The circulation pump of a laboratory bath needs its rotating part. The pump must deliver 7 L/min through an open hose loop and hold 0.15 bar with the loop shut.

It sits at the lower end of a 5 mm stainless shaft, 138 mm long, that hangs from the motor with no bearing near the pump. Speed is 3,000 rpm, anticlockwise from above, and the motor gives 9 W.

Datum: underside of the pump's cover, on the axis. The chamber below it is 56 mm across and 11 mm deep. Liquid enters through an 18 mm hole in the middle of the chamber's floor and leaves at the rim. The shaft ends 2.4 mm below the datum. Allow at least 1 mm above and below for tolerances and sway.

Water or water-glycol, -15 to +100 °C, running all day. Plan for 1,500 a year.

Shut-off pressure sets the diameter. At 45 mm and 3,000 rpm the tips run at 7.1 m/s, and ρu²/2 = 0.25 bar before losses. At 35 mm it would be 0.15 bar, with nothing left for losses.

The shaft hangs free, so the impeller should be light and even. I cut a four-armed cross from 0.91 mm 304 sheet and fold one vane down from each arm. It weighs about 7 g, and its four equal arms balance each other.

- **Vanes:** 8 mm high, from 10 to 22 mm along each arm. They start outside the 18 mm inlet, so liquid reaches their inner ends freely.
- **Clearance:** the cross lies 1.5 mm below the cover and the vanes end 1.5 mm above the floor. An open impeller needs no closer fit, so some sway does no harm.
- **Hub:** a 5.1 mm hole, welded to the shaft with the cross flush at its end. The torque is only 9 W / 314 rad/s = 0.03 N·m.

The part in CadQuery (millimetres):

```python
"""Impeller. A cross with a vane folded down from each arm.

z = 0 is the top of the cross, 1.5 mm below the underside of the pump's cover.
"""

import math
import cadquery as cq

THIN = 0.91
VANE_ROOT, VANE_TIP, VANE_H, ARM_W = 10, 22, 8, 7  # sized for the motor's rated torque at full flow
SHAFT_D = 5

bend_y, bend_z = ARM_W / 2, -2 * THIN  # centre of the bend
diagonal = math.sqrt(0.5)

# A bend and its leg
vane = (
    cq.Workplane("YZ", origin=(VANE_ROOT, 0, 0))
    .moveTo(bend_y, 0)
    .threePointArc(
        (bend_y + 2 * THIN * diagonal, bend_z + 2 * THIN * diagonal),
        (bend_y + 2 * THIN, bend_z),
    )
    .lineTo(bend_y + 2 * THIN, -VANE_H)
    .lineTo(bend_y + THIN, -VANE_H)
    .lineTo(bend_y + THIN, bend_z)
    .threePointArc(
        (bend_y + THIN * diagonal, bend_z + THIN * diagonal),
        (bend_y, -THIN),
    )
    .close()
    .extrude(VANE_TIP - VANE_ROOT)
)

impeller = (
    cq.Workplane("XY")
    .rect(2 * VANE_TIP, ARM_W)
    .extrude(-THIN)
    .union(cq.Workplane("XY").rect(ARM_W, 2 * VANE_TIP).extrude(-THIN))
)
for angle in (0, 90, 180, 270):
    impeller = impeller.union(vane.rotate((0, 0, 0), (0, 0, 1), angle))

shaft_hole = cq.Workplane("XY").circle((SHAFT_D + 0.1) / 2).extrude(2 * THIN, both=True)
result = impeller.cut(shaft_hole)
```
